This is the upright back of a robot's sealed instrument box, 254 mm high, standing between side sheets 177 mm apart. Positions are from the middle of its foot, seen from behind. The sides are screwed to its edges at heights 20, 127 and 240 mm, and floor and top at ±76 mm, all with M3 screws 3 mm from the outer face. Three M16 cable glands, with 8 mm of thread and 3 mm nuts, go at (-50, 215), (-40, 180) and (55, 165). Inside, an electronics module of 110 by 70 mm has M3 threads at (±40, 80). Outside, a 20 mm square antenna post is held by M4 screws at (-78, 80) and (-78, 220); a hand may pull its top, at 358 mm, with 100 N. The box is hosed down. Ten a year.

The panel must be thick at its edges and thin in its middle, which points to milling from plate. I take 6 mm 6061: an M3 thread in the edge then has 1.5 mm of metal on each side, and sides, floor and top need no corner brackets.

The glands can't grip 6 mm, since their 8 mm of thread must also hold a 3 mm nut. So I mill a pocket of 140 by 230 mm into the inner face and leave 2.5 mm there. The module sits in it too.

The pocket stops 18.5 mm from the side edges, which leaves full thickness at the antenna post's screws. A pull of 100 N at the post's top puts 100 × 278/140 = 199 N on the upper M4 screw, and 5 mm of it sit in the panel's thread. At top and bottom 12 mm of rim remain, and the threads for floor and top lie beside the pocket, in full thickness. The panel is tumbled and painted.

CAD program (build123d, mm):

```python
"""Rear panel."""

from build123d import *

PITCH = {2.5: 0.45, 3: 0.5, 4: 0.7, 5: 0.8, 6: 1, 8: 1.25}  # ISO coarse threads
TAP_DRILL = {2.5: 2.05, 3: 2.5, 4: 3.3, 5: 4.2, 6: 5, 8: 6.8}
CLEAR = {2.5: 2.9, 3: 3.4, 4: 4.5, 5: 5.5, 6: 6.6, 8: 9}  # ISO 273 medium
PANEL_HOLE = 16.2  # M16 glands, vents, sockets and buttons
BOX_HALF = 90
BOX_Z = 240
BOX_H = 254
SHEET = 1.5
PANEL_T = 6
PANEL_WEB = 2.5
PANEL_SIDE_SCREWS, PANEL_END_SCREWS = (20, 127, 240), (-76, 76)
BOX_GLANDS = [(50, 215), (40, 180), (-55, 165)]  # supply, payload Ethernet, hull Ethernet
MODULE_SCREWS = [(-40, 0), (40, 0)]
HUB_H = 80  # sensor hub on the rear panel
STAY = 20
STAY_X = 78
STAY_SCREWS = (320, 460)
X, Y, Z = Vector(1, 0, 0), Vector(0, 1, 0), Vector(0, 0, 1)
DOWN = (Align.CENTER, Align.CENTER, Align.MAX)


def moved(points, by):
    return [(x + by[0], y + by[1]) for x, y in points]


def mouths(points, out=Z):
    """A place at each point, with z pointing out of the face."""
    return [Plane(origin=p, z_dir=out).location for p in points]


def above(points, z):
    return mouths([(x, y, z) for x, y in points], Z)


def drill(places, d, depth):
    with Locations(*places):
        Cylinder(d / 2, depth, align=DOWN, mode=Mode.SUBTRACT)


def tap(places, size, depth, through=False):
    """A plain thread; a blind one is drilled three pitches deeper."""
    drill(places, size, depth)
    if not through:
        drill(places, TAP_DRILL[size], depth + 3 * PITCH[size])


PANEL_HALF = BOX_HALF - SHEET


def end_panel(half, high, side_screws, end_screws, pocket):
    """An upright plate whose edges take the screws of sides, floor and top; z = 0 is the inside, y = 0 the foot."""
    Box(2 * half, high, PANEL_T, align=(Align.CENTER, Align.MIN, Align.MIN))
    extrude(pocket, amount=PANEL_T - PANEL_WEB, dir=Z, mode=Mode.SUBTRACT)
    for way in (-1, 1):
        tap(mouths([(way * half, h, PANEL_T / 2) for h in side_screws], X * way), 3, 7.5)
        tap(mouths([(x, high * (way > 0), PANEL_T / 2) for x in end_screws], Y * way), 3, 8)


with BuildSketch() as pocket:
    with Locations((0, BOX_H / 2)):
        RectangleRounded(2 * STAY_X - STAY + 4, BOX_H - 24, 6.5)
with BuildPart() as panel:
    end_panel(PANEL_HALF, BOX_H, PANEL_SIDE_SCREWS, PANEL_END_SCREWS, pocket.sketch)
    drill(above([(-x, h) for x, h in BOX_GLANDS], PANEL_T), PANEL_HOLE, PANEL_T)
    drill(above(moved(MODULE_SCREWS, (0, HUB_H)), PANEL_T), CLEAR[3], PANEL_T)
    tap(above([(-STAY_X, z - BOX_Z) for z in STAY_SCREWS], PANEL_T), 4, PANEL_T, through=True)

result = panel.part
```
